200,000 a year, two for each toy puppy: the joint on which a child swings an ear, 16° each way. The ear must stay where it is put.

Datum: the pivot's axis, with zero at the inner face of the head's wall, which is 3 mm thick here. The wall has a 5.2 mm hole. Below it, from 4.9 to 9.6 mm off the axis, is a window that reaches 5.4 mm to each side. There the wall is only 1.9 mm thick, and its outer face has curved down to about 2 mm above zero. A rubber ring of 5 mm bore and 1.5 mm cord goes against the inner face, and can be reached from inside the head.

The ear is a hollow shell, glued together from two halves. The half next to the head is 1.4 mm thick and curved to 44 mm radius; its outer skin crosses the axis at 3.9 mm. It has a 7.2 mm hole on the axis, and a slot of 6.3 by 3.2 mm centred 7.5 mm below.

Worst case: the toy is lifted by the ear's tip, 4 N at 50 mm.

The part must join the ear, turn in the head, hold by friction and stop the swing. One ABS moulding does all of it, and ABS can be glued into the ear.

A plate 1.9 mm thick, 11 by 17 mm, follows the ear's curve and lies inside the shell. It reaches beyond the hole and the slot, so a pull on the ear is taken by the plate as well as by the glue. A 7 mm collar passes the ear's hole and ends 0.2 mm off the head. From it a 5 mm peg runs 4.2 mm, through the wall and beyond. A washer-head screw in the peg's end squeezes the 1.5 mm ring against the wall. Only the collar can withstand the ring's push, so the ring draws the collar in by its 0.2 mm, onto the head. The peg then stands 4.2 - 3 = 1.2 mm out of the wall and holds the ring at that thickness, which sets the friction without adjustment. A peg of 4.4 mm would leave the ring 1.4 mm thick. That squeeze of 0.1 mm is no more than the cord and the mouldings may vary by, and some ears would flop.

A lug, 6 by 2.6 mm, stands in the head's window and meets its sides at 16°. Lifting by the tip loads it with 4 × 50 / 7.5 = 27 N. Even at its own tip, 4.2 mm from the plate, that is 27 × 4.2 / 15.6 = 7 MPa.

CAD program (CadQuery, mm):

```python
"""Ear pivot. Z runs outward along its axis, and Y points up. The inner face of the head's wall, the brief's zero, lies at Z = 46.5."""

import math
import cadquery as cq

WALL = 1.9
THIN_WALL = 1.4
BOSS_DRAFT = 0.6
PILOT_D = 1.84
EAR_SEAT = 49.7
EAR_DISH = (50.4, 44)
EAR_COLLAR, EAR_STOP, EAR_LUG = 7, 7.5, (6, 2.6)  # a lug below the pivot ends the swing: width and thickness
EAR_PEG = 5
EAR_PEG_END = 45.5  # the ring draws the collar in by 0.2, onto the head, and is then held at 1.2
EAR_BEARING = 46.5


def pilot(z0, z1):
    """The hole for a tapping screw that enters at z0."""
    end_r = PILOT_D / 2 - (z1 - z0) * math.tan(math.radians(0.55))
    return (
        cq.Workplane("XZ")
        .polyline([(0, z0), (PILOT_D / 2, z0), (end_r, z1), (0, z1)])
        .close()
        .revolve(360, (0, 0, 0), (0, 1, 0))
    )


top, r = EAR_DISH

# The curved plate
blank = cq.Workplane("XY").box(11, EAR_STOP + 9.5, 5, centered=(True, False, False)).translate((0, -EAR_STOP - 3.5, top - 1))
plate = (
    cq.Workplane("YZ", origin=(0, 0, top - r))
    .circle(r + THIN_WALL + WALL)
    .circle(r + THIN_WALL)
    .extrude(10, both=True)
    .intersect(blank)
)

# The collar and the drafted peg
peg_end_r = EAR_PEG / 2 - (EAR_SEAT - EAR_PEG_END) * math.tan(math.radians(BOSS_DRAFT))
stem = (
    cq.Workplane("XZ")
    .polyline([
        (0, EAR_PEG_END),
        (peg_end_r, EAR_PEG_END),
        (EAR_PEG / 2, EAR_SEAT),
        (EAR_COLLAR / 2, EAR_SEAT),
        (EAR_COLLAR / 2, top + 2),
        (0, top + 2),
    ])
    .close()
    .revolve(360, (0, 0, 0), (0, 1, 0))
)

# The lug widens by the draft on its way to the plate
lug_z0, lug_z1 = EAR_BEARING + 0.5, top + 1.3
grow = (lug_z1 - lug_z0) * math.tan(math.radians(BOSS_DRAFT))
lug = (
    cq.Workplane("XY", origin=(0, -EAR_STOP, lug_z0))
    .rect(*EAR_LUG)
    .workplane(offset=lug_z1 - lug_z0)
    .rect(EAR_LUG[0] + 2 * grow, EAR_LUG[1] + 2 * grow)
    .loft(ruled=True)
)

pivot = plate.union(stem).union(lug).cut(pilot(EAR_PEG_END, top + 4))

result = pivot
```
